- Joins a drone's landing leg to the skid it stands on.
- Datum: where both tubes' axes cross, at a right angle.
- Skid: 20 mm aluminium tube that runs straight through. Its M4 cross bolt is 26 mm to one side of the datum.
- Leg: 25 mm aluminium tube whose end stands 15 mm from the datum. Its M4 cross bolt is at 42 mm.
- Both bolts run square to the skid.
- Worst landing: 1,250 N upward from the skid, with the leg leaning 12° sideways.
- It drags through mud, stubble and fertiliser.
- The skid is pushed through from its end at assembly.
- 8,000 a year.

Two tubes at a right angle, 8,000 times a year, suit a moulded fitting; a welded joint would need a jig and soften the tubes. PA6-GF30 takes knocks and doesn't corrode.

Walls round both tubes are 4 mm. The run is 74 mm long and the leg's branch reaches 62 mm, so the leg sits 47 mm deep and can't rock on its bolt alone. Slides core the seats with draft, and reaming then opens them to 0.1 mm over the tubes, which a tapered seat couldn't offer along its length.

Flat pads, 10 mm across, give the bolts' heads and nuts a square seat. The reamer's point leaves only a thin rim under the leg's end, so I let the bolt carry everything: 1,223 N along the leg on two walls of 4.45 mm makes 1,223 / (4 x 8.9) = 34 MPa under it. The sideways bending at the branch is left for a drop test.

The model, in CadQuery:

```python
"""Skid tee."""

import math
import cadquery as cq

SIDES = (1, -1)
LEG_D = 25
SKID_D = 20
TEE_WALL = 4
TEE_PLAY = 0.1
LEG_FROM = 15
FOOT_BOLT = 42
SKID_BOLT = 26
SKID_TEE = (37, 62)
LEG_PAD = 17
THIN_PAD = 14.5


def tan(degrees):
    return math.tan(math.radians(degrees))


def peg(at, along, d, length, draft):
    """A round solid, d across where it starts, that narrows by its draft."""
    return cq.Solid.makeCone(d / 2, d / 2 - length * tan(draft), length, cq.Vector(*at), cq.Vector(*along))


SKID_TEE_BOLTS = [(0, FOOT_BOLT, LEG_PAD), (SKID_BOLT, 0, THIN_PAD)]

run_half, leg_top = SKID_TEE
neck = LEG_FROM - 2  # here the branch necks down to the run
leg_r = LEG_D / 2 + TEE_WALL

branch = (
    cq.Workplane("XZ")
    .polyline([(0, 0), (leg_r - neck * tan(16), 0), (leg_r, neck), (leg_r, leg_top), (0, leg_top)])
    .close()
    .revolve(360, (0, 0), (0, 1))
)
fitting = cq.Workplane("XZ").circle(SKID_D / 2 + TEE_WALL).extrude(run_half, both=True).union(branch)

for y, z, face in SKID_TEE_BOLTS:
    for s in SIDES:
        fitting = fitting.union(cq.Workplane(obj=peg((s * face, y, z), (-s, 0, 0), 10, 3.5, -8)))

run_bore = cq.Workplane("XZ").circle((SKID_D + TEE_PLAY) / 2).extrude(run_half, both=True)

seat_r = (LEG_D + TEE_PLAY) / 2
throat_r = (LEG_D - 2) / 2
leg_bore = (
    cq.Workplane("XZ")
    .polyline([
        (0, 7),
        (throat_r - (LEG_FROM - 7) * tan(8), 7),
        (throat_r, LEG_FROM),
        (seat_r, LEG_FROM),
        (seat_r, leg_top),
        (0, leg_top),
    ])
    .close()
    .revolve(360, (0, 0), (0, 1))
)

drill_d = LEG_D - 0.2
drill_point = cq.Workplane(obj=peg((0, 0, LEG_FROM), (0, 0, -1), drill_d, 0.3 * drill_d, 59))

fitting = fitting.cut(run_bore).cut(leg_bore).cut(drill_point)

for y, z, face in SKID_TEE_BOLTS:
    fitting = fitting.cut(cq.Workplane("YZ").center(y, z).circle(4.2 / 2).extrude(face + 1, both=True))

result = fitting
```
